Design the front cover that keeps fingers and chips off the guide and belt of a robot's cross beam, 200 a year. Take the beam's middle as datum, with x right, z up and y = 0 at the front faces of the two columns, which span |x| = 315 to 343 and have M4 threads at x = ±335, z = ±18. A carriage travels along the beam and reaches round the cover: its plate passes behind at y = 2, its arms above and below at z = ±37, and the unit that it carries passes in front at y = −15. The cover is held only at the columns and must not touch the carriage when a hand pushes it with 20 N.

Between the columns the cover spans 630 mm with nothing behind it, and the carriage's plate passes 2 mm away. Stiffness against a push decides the section.

A flat 3 mm strip has I = 70 × 3³ / 12 = 158 mm⁴ and would bow about 10 mm under 20 N. An extruded section bulges from 6 mm at the edges to 9 mm in the middle, with two solid ribs and hollows that the die forms. Its I is about 1,800 mm⁴, and even with its ends free to turn it bows 20 × 630³ / (48 × 69,000 × 1,800) = 0.8 mm.

The height is 70 mm, which leaves 2 mm to each arm. The front stays 6 mm clear of the unit passing before it. At 686 mm long the cover ends flush with the columns' outer faces. The ribs lie on the screw lines, so the four M4 counterbores have 5 mm of solid metal under the heads. After sawing, it is only counterbored and anodised.

The part in CadQuery (millimetres):

```python
"""Beam cover."""

import cadquery as cq

CLEAR = {3: 3.4, 4: 4.5, 5: 5.5, 6: 6.6, 8: 9}
COUNTERBORE = {3: 6, 4: 8, 5: 9.5, 6: 11}
BOTH = (-1, 1)
BASE_W = 630
COLUMN_W = 28
COLUMN_X = BASE_W / 2 + COLUMN_W
COVER_H, COVER_D, COVER_EDGE, COVER_SCREW, COVER_SEAT = 70, 9, 6, (335, 18), 5


def about(size, middle=0):
    return middle - size / 2, middle + size / 2


def groove(ys, zs, radius):
    """A round-cornered bar between limits, as long as the cover."""
    return (
        cq.Workplane("XY")
        .box(2 * COLUMN_X, abs(ys[1] - ys[0]), abs(zs[1] - zs[0]))
        .edges("|X")
        .fillet(radius)
        .translate((0, sum(ys) / 2, sum(zs) / 2))
    )


half, skin = COVER_H / 2, 2.5

part = (
    cq.Workplane("YZ")
    .moveTo(-COVER_EDGE, -half)
    .lineTo(0, -half)
    .lineTo(0, half)
    .lineTo(-COVER_EDGE, half)
    .threePointArc((-COVER_D, 0), (-COVER_EDGE, -half))
    .close()
    .extrude(COLUMN_X, both=True)
    .edges("|X")
    .edges("<Y")
    .fillet(2)
)

part = part.cut(groove((-COVER_EDGE + 0.5, 1), about(2 * COVER_SCREW[1] - 10), 0.8))
for s in BOTH:
    part = part.cut(groove((-COVER_EDGE + 2, 1), (s * (COVER_SCREW[1] + 5), s * (half - skin)), 0.8))

part = (
    part.copyWorkplane(cq.Workplane("XZ", origin=(0, -COVER_D, 0)))
    .rarray(2 * COVER_SCREW[0], 2 * COVER_SCREW[1], 2, 2)
    .cboreHole(CLEAR[4], COUNTERBORE[4], COVER_D - COVER_SEAT)
)

result = part
```
